A tilting bar for spray guns must not turn more than 95° either way, or its hoses tear. It is 15 mm thick, with a 5 mm key standing 2 mm proud on its upper side, and it passes out of a bearing block; the key's round end lies 1.5 mm from that block. On the block's face two screw heads, 10 mm across and 6 mm high, stand at radius 24 mm, 119.6° to each side of upright. Design the piece on the bar that meets them. Between the block and the next pulley there are 9 mm, and a spacer ring 20 mm across stands 1 mm out of the block; the piece bears on it and so keeps the bar from sliding that way. The drive can push with 12 Nm. Sixty a year, in paint mist.

The geometry gives the finger's width. Contact at 95° leaves 24.6° to the screw's centre, and 2 × 24 × sin 24.6° = 20 mm is the head plus the finger, so a finger 10 mm wide would leave nothing for play, and this one is 12 mm wide. It reaches to 27 mm, past the heads' centres.

The hub is 34 mm across and so passes the heads with 2 mm to spare. At 8 mm thick the piece fills the space from the spacer to the pulley and overlaps the heads by 5 mm.

The heads touch the finger 21.3 mm from the bar's axis, so the stop force is 12 / 0.0213 = 560 N, which bends the finger's root with 16 MPa. The key is the harder spot: 12 / 0.0075 = 1,600 N on about 10 mm², as the key's end is round, some 160 MPa. S235 still holds that; it is laser cut and zinc coated.

The bore has 0.2 mm of play to slip over the bar, and an M4 set screw at right angles to the finger holds it in place.

That set screw can't be trusted against 12 Nm, and if it slips, the bar turns on until the key bears: 0.1 mm in the bore and 0.11 mm beside the key are 0.21 mm at the key's top, 9.5 mm from the axis, or 1.3°. The shifted finger meets the head 0.3° sooner, so a 10 mm finger would let the bar reach 96°, 1° too far for the hoses. The 12 mm finger stops the bar at 92.3°, or at 93.3° with all the play. The 1.7° left are for the laser cutting: a bore and a key slot each 0.1 mm too wide add 0.5°, more than the 0.3° that an 11 mm finger would leave.

The model, in CadQuery:

```python
"""Stop finger. It is keyed on the gun bar, which lies along z, and points along +x, which is upright when the bar isn't tilted; with its spacer it is the bar's collar on this side of the block."""

import cadquery as cq

KEY = 5
KEY_SEAT = 3
SHAFT_D = 15
STOP_FINGER = (27, 12, 8)  # at 10 wide, the play in the bore and beside the key would let the bar past 95 degrees
STOP_FINGER_HUB = 34


def key_size(d):
    """The width of a shaft's DIN 6885 key, and how far it stands proud."""
    return (KEY, KEY - KEY_SEAT) if d <= 17 else (6, 2.5) if d <= 22 else (8, 3)


def keyed_bore(d, z0, z1, play=0):
    width, proud = key_size(d)
    bore = cq.Workplane("XY", origin=(0, 0, z0)).circle((d + play) / 2).extrude(z1 - z0)
    keyway = cq.Workplane("XY", origin=(0, 0, z0)).box(
        d / 2 + proud + 0.3, width + play + 0.02, z1 - z0, centered=(False, True, False)
    )
    return bore.union(keyway)


reach, width, t = STOP_FINGER
finger = (
    cq.Workplane("XY")
    .circle(STOP_FINGER_HUB / 2)
    .extrude(t)
    .union(cq.Workplane("XY").box(reach, width, t, centered=(False, True, False)))
    .edges("|Z")
    .fillet(2)
    .cut(keyed_bore(SHAFT_D, 0, t, 0.2))
    .cut(cq.Workplane("XZ", origin=(0, 0, t / 2)).circle(4 / 2).extrude(-STOP_FINGER_HUB / 2))  # M4
)

result = finger
```
